A paralysed man of 80 kg is held against his exoskeleton by a shell round his back. Heights count from the machine's sideways hip pivots, depths forward from the flat of his back. Where the shell takes hold, his back is 262 mm wide at the bottom and 344 at the chest. His corset has four straps, 45 mm wide, which pull at heights 220 and 410, about 120 mm forward on each side. Behind the shell is a support pad, 170 wide, from height 98 to 242. He can't feel pressure, so his tailbone must stay free from below up to height 80, at least 40 mm wide. His arms need to swing. One is built a year, for him alone.

The shell has to match one back, so it's vacuum formed in ABS over a model of that back and then trimmed on a router. The model is cheap, and the inside comes out smooth with no joints. The wall is drawn at 4.7 mm, but that's an average. Across the chest 344 mm of sheet stretches to about 580 round the model, so it has to start 8 mm thick: 8 x 344 / 580 = 4.7. The back stays thicker and the wings get thinner, just where the straps pull, so the wall is measured at the slots, and a shell with less than 3 mm there is formed again from thicker sheet. At 3 mm the strip in front of a slot, 20 wide and 54 long, takes a pull of 500 N with 18 MPa, its inner edges rounded, which is under half of what ABS bears. The sides close in toward the back by 6 %, about 3 degrees, which lets the shell lift off the model.

The tail has a keyhole open at the bottom, about 45 mm wide at its neck and 78 higher up, so nothing touches the tailbone. The wings reach forward at chest and hips and are cut back between them and at the top, for the arms. Each has two slots of 54 x 9 mm, which take a 45 mm strap without bunching it.

There are no screw holes. The shell is bonded to its support pad, because a screw head under skin without feeling could cause a sore before anyone noticed. A sharp edge could do the same, and the router leaves all trimmed edges square. So the inner edges are filed and sanded by hand to a radius of 2 mm all the way round, in the keyhole and the slots too. Even a wall of 3 mm keeps 1 mm of its cut face. The edges are checked with a radius gauge and a nylon stocking, and the shell is bonded to its pad only when the gauge fits and the stocking slides along them without a snag. The program draws the shell as it leaves the router, and a comment there calls for the rounding.

CAD program (CadQuery, mm):

```python
"""Torso shell. X runs to his right, Y up from the hip pivots and Z backward; the flat of his back is at Z = -57."""

import math
import cadquery as cq


def polar(r, angle):
    return r * math.cos(math.radians(angle)), r * math.sin(math.radians(angle))


SHELL_ROWS = [(-40, 131), (80, 133), (180, 142), (250, 159), (327, 171), (405, 172), (480, 172)]  # height, inner half width
SHELL_FRONT, SHELL_BACK, SHELL_FULLNESS, SHELL_DRAFT, SHELL_WALL = -225, -57, 3.8, 0.06, 4.7
SHELL_TOP = [(0, 390), (48, 393), (78, 404), (104, 422), (128, 440), (150, 464)]
SHELL_TAIL = [(152, 168), (124, 138), (109, 112), (97, 78), (86, 42), (71, 7), (52, -14), (35, -20), (23, -4), (29, 24), (39, 54), (26, 84)]
SHELL_WING = [(436, -70), (450, -104), (457, -140), (456, -168), (440, -190), (408, -201), (376, -187), (334, -170), (282, -180), (246, -202), (208, -209), (184, -190), (174, -162), (161, -132), (136, -100)]
STRAP_SLOTS = [(410, -176), (220, -180)]


def corner(curve, end, line, r):
    """Rounds the corner between an end (0 or 1) of a curve and the line that leaves it: where the arc
    meets the curve, as a fraction of its length, a point on the arc, and where it meets the line."""
    point, line, up = curve.positionAt(end), cq.Vector(*line), cq.Vector(0, 0, 1)
    away = 1 - 2 * end
    side = math.copysign(1, line.cross(curve.tangentAt(end) * away).z)
    near, far = end, end + 0.05 * away
    for _ in range(40):
        at = (near + far) / 2
        centre = curve.positionAt(at) - up.cross(curve.tangentAt(at)) * (away * side * r)
        if (centre - point).dot(up.cross(line)) * side < r:
            near = at
        else:
            far = at
    return at, centre + (point - centre).normalized() * r, point + line * (centre - point).dot(line)


def spline(points):
    return cq.Edge.makeSpline([cq.Vector(x, y, 0) for x, y in points])


def part_of(curve, start, end):
    return curve.trim(curve.paramAt(start), curve.paramAt(end))


def even(rows, count):
    """Rows at even steps, on curves that pass through the given ones and never overshoot them."""
    steps = [math.hypot(b[0] - a[0], max(abs(v - u) for u, v in zip(a[1:], b[1:]))) for a, b in zip(rows, rows[1:])]
    rates = [[(v - u) / h for u, v in zip(a, b)] for a, b, h in zip(rows, rows[1:], steps)]
    slopes = [rates[0], *([2 * p * q / (p + q) if p * q > 0 else 0 for p, q in zip(a, b)] for a, b in zip(rates, rates[1:])), rates[-1]]
    out = []
    for i in range(count):
        s, k = i * sum(steps) / (count - 1), 0
        while k < len(steps) - 1 and s > steps[k]:
            s, k = s - steps[k], k + 1
        t, h = s / steps[k], steps[k]
        out.append([(1 + 2 * t) * (1 - t) ** 2 * a + t * (1 - t) ** 2 * h * p + t * t * (3 - 2 * t) * b + t * t * (t - 1) * h * q
                    for a, b, p, q in zip(rows[k], rows[k + 1], slopes[k], slopes[k + 1])])
    return out


def torso(grown=0):
    """The pilot's back, over which the shell is formed, grown all over by so much."""
    rows, wires = even(SHELL_ROWS, 14), []
    for k, (y, half) in enumerate(rows):
        below, above = rows[max(k - 1, 0)], rows[min(k + 1, len(rows) - 1)]
        flare, depth, n, points = (above[1] - below[1]) / (above[0] - below[0]), SHELL_BACK - SHELL_FRONT, SHELL_FULLNESS, []
        for angle in range(0, 181, 10):
            c, s = polar(1, angle)
            r = (abs(c) ** n + abs(s) ** n) ** (-1 / n)
            u, v = r * c, abs(r * s)
            normal = cq.Vector(math.copysign(abs(u) ** (n - 1), u) / half, 0, v ** (n - 1) / depth).normalized()
            points.append(cq.Vector(half * u * (1 - SHELL_DRAFT * v), y, SHELL_FRONT + depth * v) + normal * (grown * math.hypot(1, flare * u * normal.x)))
        back = cq.Edge.makeSpline(points, parameters=[float(i) for i in range(len(points))])
        wires.append(cq.Wire.assembleEdges([back, cq.Edge.makeLine(points[-1], points[0])]))
    return cq.Workplane(obj=cq.Solid.makeLoft(wires))


def shell_from_behind():
    """The trim line of neck, tail and sacrum keyhole."""
    top = SHELL_TOP[-1][1]
    right, left = spline(SHELL_TAIL), spline([(-x, y) for x, y in SHELL_TAIL[::-1]])
    right_end, right_mid, right_foot = corner(right, 1, (-1, 0), 8.5)
    left_end, left_mid, left_foot = corner(left, 0, (1, 0), 8.5)
    right, left = part_of(right, 0, right_end), part_of(left, left_end, 1)
    foot = SHELL_TAIL[0][1]
    return (
        cq.Sketch()
        .spline([(-x, y) for x, y in SHELL_TOP[:0:-1]] + SHELL_TOP)
        .segment(SHELL_TOP[-1], (190, top))
        .segment((190, top), (190, foot))
        .segment(cq.Vector(190, foot, 0), right.startPoint())
        .edge(right)
        .arc(right.endPoint(), right_mid, right_foot)
        .segment(right_foot, left_foot)
        .arc(left_foot, left_mid, left.startPoint())
        .edge(left)
        .segment(left.endPoint(), cq.Vector(-190, foot, 0))
        .segment((-190, foot), (-190, top))
        .close()
        .assemble()
    )


def shell_from_side():
    """The trim line of the wings."""
    wing = spline(SHELL_WING)
    start, start_mid, start_foot = corner(wing, 0, (0, 1), 10)
    end, end_mid, end_foot = corner(wing, 1, (-1, 0), 10)
    wing = part_of(wing, start, end)
    return (
        cq.Sketch()
        .arc(start_foot, start_mid, wing.startPoint())
        .edge(wing)
        .arc(wing.endPoint(), end_mid, end_foot)
        .segment(end_foot, cq.Vector(-30, SHELL_WING[-1][1], 0))
        .segment((-30, SHELL_WING[-1][1]), (-30, -40))
        .segment((-30, -40), (SHELL_WING[0][0], -40))
        .close()
        .assemble()
    )


behind = cq.Workplane("XY", origin=(0, 0, SHELL_FRONT + 5)).placeSketch(shell_from_behind()).extrude(-SHELL_FRONT - 5)
side = cq.Workplane("YZ", origin=(-200, 0, 0)).placeSketch(shell_from_side()).extrude(400)
slots = cq.Workplane("YZ", origin=(-200, 0, 0)).pushPoints(STRAP_SLOTS).slot2D(54, 9).extrude(400)

# Drawn as it leaves the router: all inner edges, also in keyhole and slots, are then rounded to 2 by hand
result = torso(SHELL_WALL).intersect(behind).cut(torso()).intersect(side.cut(slots))
```
